A robot arm's turret turns on a small servo. Its floor joins the servo's horn to the upright plates.

Datum: the servo's axis, and the underside of the horn's disc, which lies on top of the floor.

- Horn: disc 20 mm across, hub 6.9 mm reaching down through the floor, four M2 bolts on a 14 mm circle at 45° to x, their heads under the floor, 4 mm across and 0.6 mm high.
- The servo's fixed tower ends 4.1 mm below the datum face.
- Two side walls, 3 mm thick, with inner faces at y ±20. Each has two openings 14.65 mm long and 3.25 high, centred at x ±14.5.
- One inner upright, 3 ±0.15 mm thick, near face at y 5, stands on the floor with two tabs 10 mm wide at x ±14.5. Between them an arch, 19 mm wide and 6 mm high, clears the horn and the bolts' nuts.
- Standoffs, 25 mm long on the near side of the inner upright and 12 mm on the far side, are screwed between the walls and hold all three together.
- Loads: 0.2 N m of tipping, 0.215 N m of torque.
- Put together by hand without glue; 2,000 a year.

The walls and the inner upright meet this part at right angles, so tabs and slots in a flat plate do the joining. I laser-cut it from 3 mm acrylic. That fits the walls' openings and leaves 1.1 mm over the servo's tower, and 0.5 mm under the bolts' heads.

The plate is 54 × 40 mm, so it just fills the space between the walls. Four tabs, 14.5 mm wide, reach 3 mm further on each side and end flush with the walls' outer faces. Their corners have a 0.4 mm radius, which leads them in.

The horn's hub drops into a 7.1 mm hole, and four 2.2 mm holes take the bolts. Tipping along x pulls on two bolts, 9.9 mm from the other two: 0.2 / 0.0099 = 20 N, or 10 N each.

The inner upright gets two slots of 10.15 × 3.25 mm, 0.1 mm over its thickest sheet. Their nearest corners lie 10.6 mm from the axis, just outside the horn's disc, so the tabs seat without touching it.

CAD program (FreeCAD, mm):

```python
"""Turret floor; z = 0 is its underside, 3 mm below the underside of the horn's disc."""

import math

import FreeCAD as App
import Part
from FreeCAD import Vector

SHEET, SHEET_TOLERANCE = 3, 0.15  # extruded acrylic to ISO 7823-2; the slots take its whole spread
M2_HOLE = 2.2
TAB_PLAY, TAB_LEAD = 0.15, 0.4  # the play along a tab, and the radius that leads it in
SLOT_W = SHEET + SHEET_TOLERANCE + 0.1
HUB_HOLE = 7.1
DISC_PCD = 14
TIE_LONG = 25
TIE_SHORT = 12
WALL_IN = (TIE_LONG + SHEET + TIE_SHORT) / 2
WALL_OUT = WALL_IN + SHEET
TAB_X, TAB_W = 14.5, 14.5
FLOOR_L = 54
SUPPORT_TAB_W = 10
Y_SUPPORT = -WALL_IN + TIE_LONG


def polar(length, angle, origin=(0, 0)):
    return (origin[0] + length * math.cos(math.radians(angle)), origin[1] + length * math.sin(math.radians(angle)))


def plate(length, width, x=0, y=0):
    return Part.makeBox(length, width, SHEET, Vector(x - length / 2, y - width / 2, 0))


def rounded_plate(length, width, radius, x=0, y=0):
    box = plate(length, width, x, y)
    return box.makeFillet(radius, [e for e in box.Edges if e.BoundBox.ZLength > SHEET / 2])


DISC_HOLES = [polar(DISC_PCD / 2, 45 + 90 * k) for k in range(4)]

floor = rounded_plate(FLOOR_L, 2 * WALL_IN, 1.5)
tabs = [rounded_plate(TAB_W, 2 * WALL_OUT, TAB_LEAD, x) for x in (-TAB_X, TAB_X)]
floor = floor.multiFuse(tabs).removeSplitter()

cuts = [Part.makeCylinder(HUB_HOLE / 2, SHEET)]  # the round horn's hub and its four bolts
for x, y in DISC_HOLES:
    cuts.append(Part.makeCylinder(M2_HOLE / 2, SHEET, Vector(x, y, 0)))
for x in (-TAB_X, TAB_X):
    cuts.append(plate(SUPPORT_TAB_W + TAB_PLAY, SLOT_W, x, Y_SUPPORT + SHEET / 2))

result = floor.cut(cuts)
Part.show(result)
```
